- Outer face of a fold-down cargo door, on a separate frame that carries the load.
- Datum: x from the middle, z from the box floor, depth outward from the plane where the door meets its gasket.
- Gasket: soft foam at x ±172 to ±180 and z 346 to 355, pressed at about 10 kPa.
- Light band around the door: inner edges at x = ±181 and z = 356.
- Hinge axis: z = 52, 7 inward of the datum plane. The lower edge must stay within 20 of it to clear the sill.
- Frame brackets: flat faces at depth 5, x ±113 to ±137, z 115 to 285.
- Camera: 124 x 29, its front at depth 5, centred at x = 0, z = 73. It looks through a round-ended pane of 104.7 x 21.7 x 3.
- Sun, rain; 50 a year.

A flat panel with detail on both faces needs no forming tool: it is routed from ASA plate, face first and then the hollow back.

It measures 356 x 311 and leaves 3 mm to the light band. At 9 thick, its rounded lower edge reaches √(13² + 7²) + 3 = 18 from the hinge axis, inside the 20 allowed.

The back is hollowed by 5, which puts the skin's inner face where brackets and camera need it and leaves 4 mm of skin. What remains at the edge is a rim 3 wide. It presses a narrow line into the foam, so closing takes little force.

The camera window is 105 x 22, right through. Shallow recesses at top and bottom are 2 deep and leave 2 mm of skin. Three lines, 1 deep and 232 long, cross the face, and its outer edges have a radius of 3.

CAD program (CadQuery, mm):

```python
"""Door skin, drawn lying on its back: y here is the brief's z, and z is its depth."""

import cadquery as cq

DOOR_X = 178
DOOR_Z = (42, 353)
DOOR_T = 9
DOOR_LINES, DOOR_LINE_L, RECESS_W = (121, 198, 275), 232, 212
CAMERA_WINDOW = (105, 22)
DOOR_CAMERA_Z = 73
DOOR_POCKET = 5
RECESS_DEPTH = 2


def level(z):
    return cq.Workplane("XY", origin=(0, 0, z))


def door_blank(thickness, inset=0):
    low, high = DOOR_Z
    return (
        level(0)
        .center(0, (low + high) / 2)
        .rect(2 * (DOOR_X - inset), high - low - 2 * inset)
        .extrude(thickness)
        .edges("|Z")
        .fillet(max(8 - inset, 6.5))
    )


def door_recesses():
    half, (low, high) = RECESS_W / 2, DOOR_Z
    top = [
        (half + 12, high + 8),
        (-half - 12, high + 8),
        (-half + 3, high - 20),
        (half - 3, high - 20),
    ]
    bottom = [
        (-half - 10, low - 8),
        (half + 10, low - 8),
        (half - 3, low + 15),
        (-half + 3, low + 15),
    ]
    return [
        cq.Sketch().polygon(top + top[:1]).vertices("<Y").fillet(7).reset(),
        cq.Sketch().polygon(bottom + bottom[:1]).vertices(">Y").fillet(7).reset(),
    ]


door = door_blank(DOOR_T).faces(">Z").edges().fillet(3)
door = door.cut(door_blank(DOOR_POCKET, inset=3))
for recess in door_recesses():
    door = door.cut(level(DOOR_T).placeSketch(recess).extrude(-RECESS_DEPTH))
door = door.cut(
    level(DOOR_T).pushPoints([(0, z) for z in DOOR_LINES]).slot2D(DOOR_LINE_L, 3).extrude(-1)
)
door = door.cut(level(0).center(0, DOOR_CAMERA_Z).slot2D(*CAMERA_WINDOW).extrude(DOOR_T))

result = door
```
